A small radio-controlled boat needs a shaft to carry each propeller and join it to a coupling inside the hull. Distances run forward from the aft face of the outer bearing.

- Bearings: 3.00 mm bores, at 3 to 11 and 117 to 125 mm.
- Rubber seal lips bear on the shaft at 1.4 to 1.8 and 125.4 to 125.8 mm.
- Propeller: from -14.8 to -4.8 mm, bore 3.04 mm with a driving flat 1.04 mm from its centre.
- An M3 lock nut, 4 mm high, clamps each end of the propeller.
- Coupling: 3 mm bore from 128.5 to 141.5 mm, with its set screw at 132 mm. The opposite coupling half starts at 143.5 mm.
- Torque 0.012 N m, peak 0.027 N m, at 6,000 rpm in both directions.
- Fresh water and grease.
- 40,000 a year.

The bearings and seals want one straight, smooth diameter that does not rust, so I use 316 stainless, turned and then ground to 2.96 mm. That leaves 0.04 mm in the bushes.

The shaft is 160 mm long, from -19.8 to 140.2 mm. One millimetre shows beyond the aft nut, and the front end stops inside the coupling, short of the other half.

The M3 thread runs 20.4 mm from the aft end, to 0.6 mm on the datum. It reaches right through both nuts, and the first seal lip still runs on ground metal 0.8 mm farther on. A flat 1.00 mm from the axis drives the propeller. It is 15.5 mm long and ends just under the forward nut.

Strength doesn't set the diameter: 0.027 N m gives about 10 MPa at the thread root. Both ends are chamfered 0.35 mm, to start the nuts and spare the seals.

The part in FreeCAD (millimetres):

```python
"""Shaft. It lies along z, which points forward; z = 0 is its aft end, at -19.8 mm from the outer bearing's aft face."""

import FreeCAD as App
import Part
from FreeCAD import Vector

SHAFT_D = 2.96
SHAFT_L = 160
SHAFT_FLAT = 1
FLAT_L = 15.5

shaft = Part.makeCylinder(SHAFT_D / 2, SHAFT_L)
shaft = shaft.makeChamfer(0.35, [e for e in shaft.Edges if isinstance(e.Curve, Part.Circle)])
flat = Part.makeBox(SHAFT_D, 2, FLAT_L, Vector(-SHAFT_D / 2, SHAFT_FLAT, 0))
shaft = shaft.cut(flat)  # drives the propeller

result = shaft
Part.show(result)
```
